Two covers close round a cone gripper to keep splashed mix out of its drive; 2,000 are needed yearly. From the tool face, along the gripper's axis, there are: a Ø80 flange behind −9.6 mm with a Ø71.6 step to centre on, and an O-ring there; a Ø63 disc from 0 to 8; a frame 22 mm high and 39 mm wide, widening to 48 mm between 88 and 116.5, with M2.5 threads in its flanks at 94 and 108; and the jaws, from 130. Two steel blades, 3 mm thick, leave the front 6.3 mm above and below the axis and sweep sideways, up to 22.7 mm on their own side and 20.5 mm on the other. A 3 mm sponge wiper at 118 must be held round them. Each flank carries a soft pad with four Ø3 studs.

Where the covers touch it, and where its blades pass through them, the gripper is the same when turned half a turn about its axis, so one mould can make both covers. For that, each half has a rebate along its upper rim and a tongue along its lower one. Turned over, they lap, and a 1 mm sponge strip between them is squeezed to 0.7 mm.

ABS at 2.5 mm is tough and gives a good surface. Everything opens in one direction, sideways: the flank has 1.5° of draft, and bosses, stud holes and ribs all point that way, so the mould needs no slides.

Two bosses reach in to the frame's flanks for the screws. A rib rests on the Ø63 mm disc. At the rear a Ø75.2 mm neck takes the O-ring, which also holds the halves together there. Two walls across the nose hold the wiper, with slots that clear the blades by at least 0.3 mm each side.

CAD program (FreeCAD, mm):

```python
"""Shroud half. Z runs along the gripper's axis from the tool face, X is up, and Y points out through the flank."""

import math
import FreeCAD as App
import Part
from FreeCAD import Vector

ISO_BOSS_R = 31.5
LIP_END = -9.4
LIP_BORE_R = 36.1
LIP_R = 37.6
SHROUD = [(-7.5, 39.5, 39.5, 2), (10, 37, 36, 2), (40, 30, 28, 2.1), (62, 27, 22, 2.4), (80, 31, 20, 2.7), (98, 34, 20, 3), (115, 31, 17.5, 3.5),
          (129.5, 26.5, 14, 5)]  # z, half width, half height, fullness
SHROUD_WALL, SHROUD_SCREWS, SHROUD_SEAT = 2.5, (94, 108), 28.5
PAD = [(81, 0), (86, 8), (100, 13), (118, 11), (133, 6), (136, 0)]  # z, x
PAD_SUNK = 0.8
PAD_STUDS = [(86.5, 0), (104, 8.5), (104, -8.5), (126, 0)]
STUD_R = 1.5
NOSE_WALLS = ((116.7, 118), (121, 122.5))
WIPER_Z = 118
SEAM_RUN = (-6, 121)
SEAM_LIP = 1.15
SEAM_REBATE = 1.7
SEAM_TONGUE = 1
FRAME_FORK = 24
SLIDER_Y = (-19.5, 5.5)
TONGUE_Y = (2.3, 7.7)
BLADE_X = (4.8, 7.8)
BLADE_Y = (SLIDER_Y[0], TONGUE_Y[1])
JAW_SHUT = 1
JAW_OPEN = 15
OUT = Vector(0, 1, 0)
AXIS = Vector(0, 0, 1)


def polygon(points):
    return Part.Face(Part.makePolygon(points + points[:1]))


def turned(profile):
    """A profile of corners (r, z), turned about Z from the -Y side."""
    return polygon([Vector(0, -r, z) for r, z in profile]).revolve(Vector(0, 0, 0), AXIS, 360)


def drafted(r, height, root, way=OUT, angle=1.0):
    """A boss or core pin that narrows away from its root of radius r."""
    tip = r - height * math.tan(math.radians(angle))
    return Part.makeCone(r, tip, height, root, way)


def shroud_row(z):
    """Half width, half height and fullness at z, on curves through the rows that never overshoot them."""
    rates = [[(v - u) / (b[0] - a[0]) for u, v in zip(a, b)] for a, b in zip(SHROUD, SHROUD[1:])]
    slopes = [rates[0], *([2 * p * q / (p + q) if p * q > 0 else 0 for p, q in zip(a, b)] for a, b in zip(rates, rates[1:])), rates[-1]]
    k = min(max(sum(row[0] <= z for row in SHROUD) - 1, 0), len(SHROUD) - 2)
    h = SHROUD[k + 1][0] - SHROUD[k][0]
    t = (z - SHROUD[k][0]) / h
    return [(1 + 2 * t) * (1 - t) ** 2 * a + t * (1 - t) ** 2 * h * p + t * t * (3 - 2 * t) * b + t * t * (t - 1) * h * q
            for a, b, p, q in zip(SHROUD[k], SHROUD[k + 1], slopes[k], slopes[k + 1])][1:]


def even_spline(points, first, last):
    """A smooth cubic that passes the points at parameters 0, 1, 2..., with the given derivatives at its ends."""
    n = len(points) - 1
    poles = [points[0] + first * (1 / 3), *points[1:-1], points[-1] - last * (1 / 3)]
    for _ in range(40):  # each round brings the poles at least twice as close
        for i in range(1, n):
            a = 1 / 4 if i == 1 else 1 / 6
            b = 1 / 4 if i == n - 1 else 1 / 6
            poles[i] = (points[i] - poles[i - 1] * a - poles[i + 1] * b) * (1 / (1 - a - b))
    curve = Part.BSplineCurve()
    curve.buildFromPolesMultsKnots([points[0], *poles, points[-1]], [4] + [1] * (n - 1) + [4], [float(k) for k in range(n + 1)], False, 3)
    return curve.toShape()


def shroud_section(z, inset, foot):
    """The outline of one half at z, from the parting (y = foot) over the flank, with 1.5 degrees of draft."""
    wide, high, full = shroud_row(z)
    wide, high = wide - inset - foot, high - inset
    lean = wide * math.tan(math.radians(1.5))
    turns = [k * math.pi / 400 for k in range(401)]
    rise = [0, *(math.sin(t) ** (2 / full) for t in turns[1:-1]), 0]
    fine = [Vector((high - lean * r) * math.copysign(abs(math.cos(t)) ** (2 / full), math.cos(t)), foot + wide * r, z) for t, r in zip(turns, rise)]
    run = [0]
    for a, b in zip(fine, fine[1:]):
        run.append(run[-1] + (b - a).Length)
    points = [fine[0]]
    for k in range(1, 12):
        s = run[-1] * k / 12
        i = sum(r <= s for r in run) - 1
        points.append(fine[i] + (fine[i + 1] - fine[i]) * ((s - run[i]) / (run[i + 1] - run[i])))
    points.append(fine[-1])
    first, last = [Vector(-lean, way * wide, 0).normalize() * (run[-1] / 12) for way in (1, -1)]
    return Part.Wire([even_spline(points, first, last), Part.makeLine(points[-1], points[0])])


def between_ends(shape):
    """Cuts a shape to the shroud's ends, which lean 0.7 degrees for the mould."""
    lean = math.tan(math.radians(0.7))
    corners = [Vector(-50, y, LIP_END + y * lean) for y in (-10, 50)] + [Vector(-50, y, SHROUD[-1][0] - y * lean) for y in (50, -10)]
    return shape.common(polygon(corners).extrude(Vector(100, 0, 0)))


def shroud_body(inset=0.0):
    """Half of the gripper's outer body; it runs past the shroud's ends, and bodies inside or outside it past the parting too."""
    past, foot = (1.5, -0.5) if inset else (0.5, 0)
    first, last = SHROUD[0][0] - past, SHROUD[-1][0] + past
    return Part.makeLoft([shroud_section(first + (last - first) * k / 19, inset, foot) for k in range(20)], True, False, False, 8)


def necked(body, r, shoulder, foot):
    """A body of the shroud, drawn in to a round neck behind a drafted shoulder."""
    neck = Part.makeCylinder(r + 4, 5, Vector(0, 0, shoulder - 5.1)).rotated(Vector(0, 0, 0), AXIS, -90)
    ring = turned([(r, LIP_END - 5), (r + 6, LIP_END - 5), (r + 6, shoulder + 0.4), (r, shoulder)])
    half = Part.makeBox(100, 50, 200, Vector(-50, foot, -50))
    return body.fuse(neck).cut(ring).common(half)


def shroud_skin():
    return between_ends(necked(shroud_body(), LIP_R, SHROUD[0][0] - 0.1, 0))


def seam_band(way, insets, depth, short=0.0):
    """A band along the upper (1) or the lower (-1) rim of a half, between two insets from its outer face."""
    first, last = SEAM_RUN[0] + short, SEAM_RUN[1] - short
    heights = [first + (last - first) * k / 19 for k in range(20)]
    outer, inner = [[Vector(way * (shroud_row(z)[1] - inset), 0, z) for z in heights] for inset in insets]
    edges = []
    for points in (outer, inner):
        curve = Part.BSplineCurve()
        curve.interpolate(points)
        edges.append(curve.toShape())
    rim = Part.Wire([edges[0], Part.makeLine(outer[-1], inner[-1]), edges[1], Part.makeLine(inner[0], outer[0])])
    return Part.Face(rim).extrude(Vector(0, way * depth, 0))


def seam_rebate():
    return seam_band(1, (SEAM_LIP, SHROUD_WALL + 0.3), SEAM_REBATE)


def seam_tongue():
    return seam_band(-1, (SEAM_LIP + 0.2, SHROUD_WALL - 0.1), SEAM_TONGUE, 0.3)


def blade_ways():
    """For each blade its x, and the y where its slot ends, 0.5 beyond the blade's reach."""
    x = sum(BLADE_X) / 2
    return (x, BLADE_Y[1] + JAW_OPEN + 0.5), (-x, JAW_SHUT - BLADE_Y[0] + 0.5)


def stud_foot(z, x):
    """The y of the shroud's inner face behind a pad's stud."""
    wide, high, full = shroud_row(z + STUD_R * (1 if z > SHROUD_SCREWS[0] else -1))
    return (wide - SHROUD_WALL) * (1 - ((abs(x) + STUD_R) / (high - SHROUD_WALL)) ** full) ** (1 / full)


def pad_prism():
    middle = (PAD[0][0] + PAD[-1][0]) / 2
    outline = [Vector(x, 0, z - middle) for z, x in PAD + [(z, -x) for z, x in PAD[-2:0:-1]]]
    wires = []
    for y, grow in ((12, 0), (38, 0.5)):
        curve = Part.BSplineCurve()
        curve.interpolate(Points=[p * (1 + grow / p.Length) + Vector(0, y, middle) for p in outline], PeriodicFlag=True)
        wires.append(Part.Wire([curve.toShape()]))
    return Part.makeLoft(wires, True, True)


def shroud_outside():
    """The pad's recess, and the counterbores and stud holes under it."""
    recess = pad_prism().cut(shroud_body(PAD_SUNK))
    counterbores = [drafted(2.7, 37 - SHROUD_SEAT, Vector(0, 37, z), -OUT) for z in SHROUD_SCREWS]
    studs = [Part.makeCone(STUD_R, STUD_R + 0.1, 6, Vector(x, stud_foot(z, x) - 1, z), OUT) for z, x in PAD_STUDS]
    return recess.multiFuse(counterbores + studs)


def shroud_room():
    """The hollow, between two screw bosses, a rib that sits on the mount, and two walls across the nose with slots for the blades"""
    rib = turned([(ISO_BOSS_R + 0.1, 3.3), (42, 2.9), (42, 5.1), (ISO_BOSS_R + 0.1, 4.7)])

    slots = []
    half = (BLADE_X[1] - BLADE_X[0]) / 2 + 0.3
    for x, end in blade_ways():
        corners = [(x - half - 0.25, -1), (x + half + 0.25, -1), (x + half, end), (x - half, end)]
        slots.append(polygon([Vector(u, v, WIPER_Z - 10) for u, v in corners]).extrude(Vector(0, 0, 20)))

    room = necked(shroud_body(SHROUD_WALL), LIP_BORE_R, SHROUD[0][0] + 1.2, -0.5).cut(rib)
    for z0, z1 in NOSE_WALLS:
        corners = [(0, z0 + 0.2), (32, z0 - 0.1), (32, z1 + 0.3), (0, z1)]
        wall = polygon([Vector(-20, y, z) for y, z in corners]).extrude(Vector(40, 0, 0))
        for slot in slots:
            wall = wall.cut(slot)
        room = room.cut(wall)
    for z in SHROUD_SCREWS:
        room = room.cut(Part.makeCone(4.1, 4.4, 14, Vector(0, FRAME_FORK, z), OUT))
    return room.multiFuse([drafted(1.5, SHROUD_SEAT - FRAME_FORK, Vector(0, FRAME_FORK, z)) for z in SHROUD_SCREWS])


part = shroud_skin()
part = part.cut(shroud_outside())
part = part.cut(shroud_room())
part = part.cut(seam_rebate())
part = part.fuse(seam_tongue())

result = part.removeSplitter()
Part.show(result)
```
